This part hangs a sprue nipper from a robot arm's upright face, which has four M5 tapped holes, 28 mm across by 14 mm up. The nipper's body is 45 mm wide and has a flat face with four M4 tapped holes, 36 mm across by 41 mm along. Its cutting point lies 71 mm ahead of the front pair and 23.4 mm from that face, with edges at 40 degrees to the body. On the arm, the cutting point belongs under the arm, 45 mm in from the mounting face and 70 mm below the upper holes, with the edges within 10 degrees of upright. A setter moves it by hand 5 mm in or out, or 7 mm up or down, and must see the jaws from outside. The swinging arm loads the body with 30 N, 17.5 mm behind its front screws. The shop air carries oil mist, and 2,000 are needed a year.

Both adjustments can come from one bent sheet. A 35 degree bend leaves the edges 5 degrees off upright, and makes a slide along the lower leg move the cut inwards as well as up.

I laser-cut it from 3 mm stainless 304, which needs no paint to resist the oil mist, and bend it once. The upper leg has two slots of 5.5 x 35 mm, which give 16 mm of height with the screws 14 mm apart. The lower leg has two banks of 4.5 x 36 mm slots, for 32 mm of slide; this body uses only the outer slot on each side.

The tapered window, 29 mm wide at the foot and 20 mm at the top, shows the jaws. It narrows upwards because the bending moment grows towards the arm. With the body at its lowest, the load acts 129 mm below the window's top: 30 × 129/37.5 = 103 MPa, half of yield. A hard knock will still bend it there.

The part in CadQuery (millimetres):

```python
"""Plate. The origin is the bend's corner on the outer face; Z runs up the upper leg and X outward, so the arm's face lies at X = -3."""

from math import cos, radians, sin, tan
import cadquery as cq

TILT = 35  # the body leans this far from upright; it is the plate's bend
MOUNT_ACROSS, MOUNT_ALONG = 36, 41  # M4 holes in the body's face
PLATE_T, PLATE_W, PLATE_CORNER = 3, 45, 4
BEND_R = 4
UPPER_LEG, LOWER_LEG = 107.5, 89.5
ARM_SLOT_W, ARM_SLOT_L, ARM_SLOT_Z, ARM_ACROSS = 5.5, 35, 85.5, 28
ARM_HOLE_D, ARM_HOLE_PITCH = 6.5, 11.5
SIGHT_FROM, SIGHT_TO, SIGHT_FOOT, SIGHT_TOP, SIGHT_R = 6, 65, 29, 20, 2.5  # window that shows the jaws
SLOT_W, SLOT_L, SLOT_COUNT, SLOT_START = 4.5, 36, 5, 9
SLOT_PITCH = MOUNT_ACROSS / (SLOT_COUNT - 1)
SLOT_ROWS = [SLOT_START + SLOT_L / 2 + k * MOUNT_ALONG for k in (0, 1)]

a = radians(TILT)
# on each leg's face, x runs away from the bend and y across the plate
upper = cq.Workplane(cq.Plane(origin=(0, 0, 0), xDir=(0, 0, 1), normal=(1, 0, 0)))
lower = cq.Workplane(cq.Plane(origin=(0, 0, 0), xDir=(sin(a), 0, -cos(a)), normal=(cos(a), 0, sin(a))))

# bent blank, drawn from the side with sharp bends
foot = (LOWER_LEG * sin(a), -LOWER_LEG * cos(a))
back_corner = (-PLATE_T, -PLATE_T * tan(a / 2))
plate = (
    cq.Workplane("XZ")
    .polyline([
        (0, UPPER_LEG),
        (0, 0),
        foot,
        (foot[0] - PLATE_T * cos(a), foot[1] - PLATE_T * sin(a)),
        back_corner,
        (-PLATE_T, UPPER_LEG),
    ])
    .close()
    .extrude(PLATE_W / 2, both=True)
)
plate = plate.faces("<Z or >Z").edges("not |Y").fillet(PLATE_CORNER)
plate = plate.edges("|Y").edges(cq.selectors.NearestToPointSelector((0, 0, 0))).fillet(BEND_R)
plate = (
    plate.edges("|Y")
    .edges(cq.selectors.NearestToPointSelector((back_corner[0], 0, back_corner[1])))
    .fillet(BEND_R + PLATE_T)
)

# upper leg: window, arm slots and arm holes
window = (
    cq.Sketch()
    .polygon([
        (SIGHT_FROM, -SIGHT_FOOT / 2),
        (SIGHT_TO, -SIGHT_TOP / 2),
        (SIGHT_TO, SIGHT_TOP / 2),
        (SIGHT_FROM, SIGHT_FOOT / 2),
        (SIGHT_FROM, -SIGHT_FOOT / 2),
    ])
    .vertices()
    .fillet(SIGHT_R)
)
plate = (
    plate.copyWorkplane(upper)
    .placeSketch(window)
    .cutBlind(-PLATE_T)
    .copyWorkplane(upper)
    .pushPoints([(ARM_SLOT_Z, y) for y in (-ARM_ACROSS / 2, ARM_ACROSS / 2)])
    .slot2D(ARM_SLOT_L, ARM_SLOT_W)
    .cutBlind(-PLATE_T)
    .copyWorkplane(upper)
    .pushPoints([(ARM_SLOT_Z + k * ARM_HOLE_PITCH, 0) for k in (-1, 0, 1)])
    .circle(ARM_HOLE_D / 2)
    .cutBlind(-PLATE_T)
)

# lower leg: mounting slots
plate = (
    plate.copyWorkplane(lower)
    .pushPoints([(x, -MOUNT_ACROSS / 2 + k * SLOT_PITCH) for x in SLOT_ROWS for k in range(SLOT_COUNT)])
    .slot2D(SLOT_L, SLOT_W)
    .cutBlind(-PLATE_T)
)

result = plate
```
